- Job: hold a small mast upright on the plastic top cover of a cargo drone. The mast carries a satellite receiver.
- Datum: the mast's axis, at the cover's outer face.
- The mast is a tube 8 mm outside and 6 mm inside.
- The cover is 4 mm thick here. It has three 3.4 mm holes on a 23 mm circle, 120° apart, reached only from inside.
- A cable bush leaves the area within 22 mm of the axis free.
- About 85 g sits on the mast, centred about 125 mm above the cover. Allow 4.8 g sideways in a rough landing, which gives 0.5 N m at the foot. Hands knock it now and then.
- Rain must not run down the tube into the cover.
- 100 a year.

The base spreads the mast's moment into a thin plastic cover and closes the tube's lower end. It is round, so it is turned from 6061-T6 bar and anodised.

A flange 32 mm across and 5 mm thick bears on the cover and stays well inside the 22 mm radius. Three M3 threads through it match the cover's holes. M3 x 8 screws from inside pass 4 mm of cover and hold in 4 mm of thread.

The boss is 13 mm across and rises to 20 mm. Its 8.1 mm bore leaves 0.05 mm all round for glue and grips 15 mm of tube, nearly twice the tube's diameter. The bore is blind: 5 mm of metal under it keeps out water that gets into the tube. Rain also runs down the outside onto the flange, where the three threads are open at the top. So the flange is bedded on the cover in sealant, and medium thread locker on the screws seals the threads. A 1 mm slope joins boss and flange, where the bending is highest.

The part in CadQuery (millimetres):

```python
"""Mast base."""

import cadquery as cq

LEAD_IN = 0.5
MAST_D = 8
MAST_GRIP = 15
MAST_FLANGE = 32
MAST_FLANGE_T = 5
MAST_BOSS = 13
MAST_BASE_H = 20
MAST_PCD = 23

MAST_SEAT = MAST_D + 0.1  # glue gap
MAST_BASE_OUTSIDE = [(MAST_BOSS / 2 - LEAD_IN, MAST_BASE_H), (MAST_BOSS / 2, MAST_BASE_H - LEAD_IN), (MAST_BOSS / 2, MAST_FLANGE_T + 1), (MAST_BOSS / 2 + 1, MAST_FLANGE_T),
                     (MAST_FLANGE / 2 - LEAD_IN, MAST_FLANGE_T), (MAST_FLANGE / 2, MAST_FLANGE_T - LEAD_IN), (MAST_FLANGE / 2, 0)]

base = (
    cq.Workplane("XZ")
    .polyline([(0, MAST_BASE_H), *MAST_BASE_OUTSIDE, (0, 0)])
    .close()
    .revolve(360, (0, 0, 0), (0, 1, 0))
    .faces(">Z")
    .workplane(origin=(0, 0, MAST_BASE_H))
    .hole(MAST_SEAT, MAST_GRIP)
    .faces(">Z")
    .workplane(origin=(0, 0, MAST_BASE_H))
    .polarArray(MAST_PCD / 2, 0, 360, 3)
    .hole(3)  # M3
)

result = base
```
